The chest is the face of a toy robot: a hollow front that covers the electronics and shows a lit window. Heights are from the floor, depths forward from the torso's front plane.

- Upper torso: a box that runs back 19.5 mm to a shoulder. There it is 22.5 mm wide with its top at 104.5 mm; it narrows by 0.4 mm toward the front.
- Between 66.5 and 90.4 mm high the torso is far wider and ends at depth 0.
- Fixing points: two torso posts, 7.4 mm either side of the middle, 71.6 mm high, ending at depth 7.5. 2.3 × 7 tapping screws come through them from behind, with 5.5 mm standing out.
- A circuit board of 21.4 × 26.4 mm stands at depth 4 to 5, centred 89.2 mm high. Its lamp and receiver need an opening of 15.2 × 25.2 mm, centred at 87.2 mm.
- The pelvis below reaches 58.4 mm; from 8.5 mm behind the torso's front plane it rises to 66.6 mm. Air intakes leave 28 mm between them at the foot.
- A cannon is bonded on top, with two thin leads passing down into a slot in the top of the torso's box. The slot is about 4 mm wide and runs 7 mm back from the box's front.
- 100,000 a year; it takes the knocks when the toy falls forward.

Screws from behind keep the front clean, so the chest is a deep ABS shell, open at the back, with walls of 1.4 mm. Its sides close in from 13 to 12.65 mm half width over the first 32 mm, which is the draft it needs to leave the core.

The upper part slides back over the torso's box with 0.3 to 0.4 mm to spare at sides and top, and so locates itself before any screw is in. Where the torso is wide, the side walls are cut back to its front plane. The foot ends at 60.2 mm, clear of the pelvis, and runs back only 6.5 mm behind the front plane, 2 mm short of where the pelvis rises.

Two bosses reach back to the torso's posts. Their pilots of 1.84 mm are 6.2 mm deep for the 5.5 mm of screw. The window's opening lies in a front face that leans 4.75 degrees forward. On top, a low block locates the cannon's hood, and a hole inside it, which narrows from 3.1 to 3.0 mm, takes the leads.

The armour on the flanks lies across the main pull, so the mould has a slide on each side and one on top.

The model, in build123d:

```python
"""Chest. x runs from the middle to the robot's left, y backward and z up from the floor; the torso's front plane lies at y = -30.5."""

import math
from functools import cache
from build123d import *

X, Y, Z = 0, 1, 2
ADD, CUT, KEEP = Mode.ADD, Mode.SUBTRACT, Mode.INTERSECT
LEFT, RIGHT = 1, -1
SIDES = (LEFT, RIGHT)
DRAFT, DEEP_DRAFT = 1, 0.6
LARGE_SCREW = (2.3, 7)


def polar(centre, radius, angle):
    return (centre[0] + radius * math.cos(math.radians(angle)), centre[1] + radius * math.sin(math.radians(angle)))


def bearing(a, b):
    return math.degrees(math.atan2(b[1] - a[1], b[0] - a[0]))


FLOOR_Z = 66.5
TORSO_FRONT = -30.5
BROW = -11
CHEST_SCREWS, CHEST_POST_Y = [(s * 7.4, 71.6) for s in SIDES], -38
CHEST_HALF, CHEST_TOP, CHEST_FOOT, CHEST_WALL = 13, 106.3, 60.2, 1.4
CHEST = [(BROW, CHEST_FOOT), (-39.6, 60.5), (-40.2, 63.5), (-47.6, 71.3), (-50.2, 102.6), (-48.8, 103.8), (-41, 105.9), (BROW, CHEST_TOP)]
WINDOW_SIZE = (15.2, 25.2)
WINDOW_AT = (-48.9, 87.2)
HOOD_HALF = 9.5


def point(axis, h, u, v):
    return Vector(*[(h, u, v), (u, h, v), (u, v, h)][axis])


def rect(u0, u1, v0, v1, corner=0):
    """A rectangle, with its corners cut off by corner."""
    (u0, u1), (v0, v1), c = sorted((u0, u1)), sorted((v0, v1)), corner
    if not c:
        return [(u0, v0), (u1, v0), (u1, v1), (u0, v1)]
    return [(u0 + c, v0), (u1 - c, v0), (u1, v0 + c), (u1, v1 - c), (u1 - c, v1), (u0 + c, v1), (u0, v1 - c), (u0, v0 + c)]


def centred(width, height, at=(0, 0), corner=0):
    return rect(at[0] - width / 2, at[0] + width / 2, at[1] - height / 2, at[1] + height / 2, corner)


def both(half):
    """The whole outline from its left half."""
    return [*half, *((-u, v) for u, v in reversed(half))]


def inset(outline, by):
    """The outline with every side moved inward."""
    corners = [complex(*p[:2]) for p in outline]
    sides = list(zip(corners, corners[1:] + corners[:1]))
    inward = 1j if sum((a.conjugate() * b).imag for a, b in sides) > 0 else -1j
    normals = [inward * (b - a) / abs(b - a) for a, b in sides]
    moved = [p + by * (m + n) / (1 + (m.conjugate() * n).real) for p, m, n in zip(corners, normals[-1:] + normals, normals)]
    return [(p.real, p.imag) for p in moved]


def faceted(axis, sections):
    """A loft with flat facets through sections (place along the axis, outline), whose sides are parallel."""
    rings = [[point(axis, h, *p[:2]) for p in outline] for h, outline in sections]
    walls = [(a[k - 1], a[k], b[k], b[k - 1]) for a, b in zip(rings, rings[1:]) for k in range(len(a))]
    return Solid(Shell([Face(Wire.make_polygon(corners)) for corners in (rings[0], rings[-1], *walls)])).fix()


def lofted(axis, sections, mode=ADD):
    add(faceted(axis, sections), mode=mode)


def pad(axis, outline, start, end, bevel=0, draft=DRAFT, wall=0, mode=ADD):
    """The outline at start, extruded to end with draft and a bevel. A third number rounds a corner.
    With wall: the room inside that pad, open at start."""
    way, slope = math.copysign(1, end - start), math.tan(math.radians(draft))
    first, end, bevel = start - way * bool(wall), end - way * wall, max(round(bevel - 0.6 * wall, 1), 0)
    section = lambda h, more=0: (h, inset(outline, wall + slope * way * (h - start) + more))
    rounds = [(k, p[2] - wall) for k, p in enumerate(outline) if len(p) > 2 and p[2] > wall + bevel]
    if bevel and not rounds:
        steps = [first] * (abs(end - first) > bevel + 0.01) + [end - way * bevel]
        return lofted(axis, [*map(section, steps), section(end, bevel)], mode)
    solid, (middle, corners) = faceted(axis, [section(first), section(end)]), section((first + end) / 2)
    for k, radius in rounds:
        solid = solid.fillet(radius, [min(solid.edges(), key=lambda e: (e.center() - point(axis, middle, *corners[k])).length)])
    if bevel:
        solid = solid.chamfer(bevel, None, max(solid.faces(), key=lambda f: way * tuple(f.center())[axis]).edges())
    add(solid, mode=mode)


def rib(axis, outline, top, root, mode=CUT):
    """A rib of that outline at its top, thickening toward its root; it is taken out of a shell's room."""
    pad(axis, outline, top, root, draft=-DEEP_DRAFT, mode=mode)


def turned(axis, centre, profile, mode=ADD, rounding=0):
    """A profile of (radius, place along the axis), revolved. rounding: the radius of its corners off the axis."""
    face = Face(Wire.make_polygon([point(axis, h, centre[0], centre[1] - r) for r, h in profile]))
    if rounding:
        face = face.fillet_2d(rounding, [v for v in face.vertices() if (v.center() - point(axis, tuple(v)[axis], *centre)).length > 0.01])
    add(Solid.revolve(face, 360, Axis(point(axis, 0, *centre), point(axis, 1, 0, 0))), mode=mode)


def post(axis, centre, d, start, end, bevel=0, draft=DRAFT, mode=ADD):
    """A round boss of diameter d at start, with draft and a bevel at its end."""
    way = math.copysign(1, end - start)
    r = d / 2 - math.tan(math.radians(draft)) * abs(end - start)
    tip = [(r, end - way * bevel), (r - bevel, end)] if bevel else [(r, end)]
    turned(axis, centre, [(0, start), (d / 2, start), *tip, (0, end)], mode)


def hole(axis, centre, d, start, end, lead=0, draft=0, mode=CUT):
    """A hole from start to end, with a lead-in at its mouth."""
    way = math.copysign(1, end - start)
    mouth = [(d / 2 + lead, start), (d / 2, start + way * lead)] if lead else [(d / 2, start)]
    turned(axis, centre, [(0, start), *mouth, (d / 2 - math.tan(math.radians(draft)) * abs(end - start), end), (0, end)], mode)


def strip(a, b, left, right):
    """The outline of a strip beside the line from a to b."""
    angle = bearing(a, b) + 90
    return [polar(a, right, angle), polar(b, right, angle), polar(b, left, angle), polar(a, left, angle)]


def boss(axis, centre, d, top, root, ties=(), mode=CUT):
    """A boss that is taken out of a shell's room, tied to the near walls at the angles in ties."""
    post(axis, centre, d, top, root, draft=-DEEP_DRAFT, mode=mode)
    for angle in ties:
        rib(axis, strip(centre, polar(centre, d / 2 + 1.3, angle), 0.42 * d, -0.42 * d), top, root, mode)


def screw_boss(axis, centre, screw, top, root, ties=(), mode=CUT):
    boss(axis, centre, 1.9 * screw[0], top, root, ties, mode)


def pilot(axis, centre, screw, top, way):
    hole(axis, centre, round(0.8 * screw[0], 1) + 0.04, top, top + way * screw[1], lead=0.2, draft=DEEP_DRAFT)


def symmetric(half):
    """The whole from what lies at +x."""
    half = half.split(Plane.YZ, Keep.TOP)
    return half + half.mirror(Plane.YZ)


@cache
def chest_block(wall=0):
    plan = [(BROW + bool(wall), CHEST_HALF), (-43, CHEST_HALF - 0.35), (-46.4, 11.4), (-52, 9.8)]
    with BuildPart() as block:
        lofted(Y, [(y, rect(wall - x, x - wall, 55, 112)) for y, x in plan])
        pad(X, inset([(y + 3 * (y == BROW) * bool(wall), z) for y, z in CHEST], wall), -20, 20, draft=0, mode=KEEP)
    return block.part


@cache
def skin_chest():
    with BuildPart() as half:
        add(chest_block())
        pad(X, [(-37, 103), (-40.5, 103.6), (-46.6, 98), (-45.2, 72.4), (-41.6, 68.4), (-37, 72.2)], 11.2, 14.4, 1)  # cheek
        pad(X, [(-32.4, 92.4), (-35.8, 92.4), (-35.8, 71.6), (-40.2, 67.6), (-39, 65.4), (-32.4, 72)], 12.3, 13.7, 0.6)
        pad(X, [(-11.4, 100.6), (-11.4, 90.6), (-31, 90.6), (-31, 92.6)], 12.4, 13.6, 0.5)
        pad(X, [(-41, 61), (-40.6, 64), (-46.8, 70.6), (-45, 70.6), (-38.2, 64.4), (-38.2, 61)], 10.8, 13.2, 0.3)  # jaw
        lofted(Y, [(-39.4, both([(6.2, 60.6), (7.6, 64), (7.6, 70)])), (-42.6, both([(6.1, 60.7), (7.5, 64.1), (7.5, 69.9)]))])
        with Locations(Pos(0, -43.9, 67.4) * Rot(X=43.5)):  # chin
            pad(Y, both([(3.4, -6.6), (7.2, -1.4), (7.2, 3.6)]), 0.6, -1.3, 0.7, 2)
        pad(Z, rect(7, 11, -20.3, BROW), CHEST_TOP - 0.8, 110.4, 0.6)  # hump
        pad(X, [(-10.6, 106.2), (-18.6, 110.6), (-10.6, 110.6)], 6, 12, draft=0, mode=CUT)
        pad(Z, rect(-HOOD_HALF + 1.6, HOOD_HALF - 1.6, -29, -22.6), CHEST_TOP - 0.6, CHEST_TOP + 1.5, 0.3)  # locates the hood
        pad(Z, rect(-HOOD_HALF - 0.3, HOOD_HALF + 0.3, -33, -20.3), CHEST_TOP - 0.6, CHEST_TOP, draft=0)
        hole(Z, (0, -25.8), 3.2, 110, CHEST_TOP - 2.2, draft=DRAFT)
    return symmetric(half.part)


width, height = WINDOW_SIZE
with BuildPart() as room:
    add(chest_block(CHEST_WALL))
    for at in CHEST_SCREWS:
        screw_boss(Y, at, LARGE_SCREW, CHEST_POST_Y, -50)
with BuildPart() as chest:
    add(skin_chest())
    add(room.part, mode=CUT)
    lofted(Y, [(TORSO_FRONT - 0.05, rect(-16, 16, FLOOR_Z - 0.2, 90.5)), (0, rect(-16, 16, FLOOR_Z - 0.8, 91.9))], CUT)  # steps round the torso
    pad(Y, rect(-16, 16, 55, 70), -24, 0, draft=0, mode=CUT)
    pad(Y, centred(width, height, (0, WINDOW_AT[1])), -45.9, -52, mode=CUT)
    for at in CHEST_SCREWS:
        pilot(Y, at, (LARGE_SCREW[0], 6.2), CHEST_POST_Y, -1)

result = chest.part
```
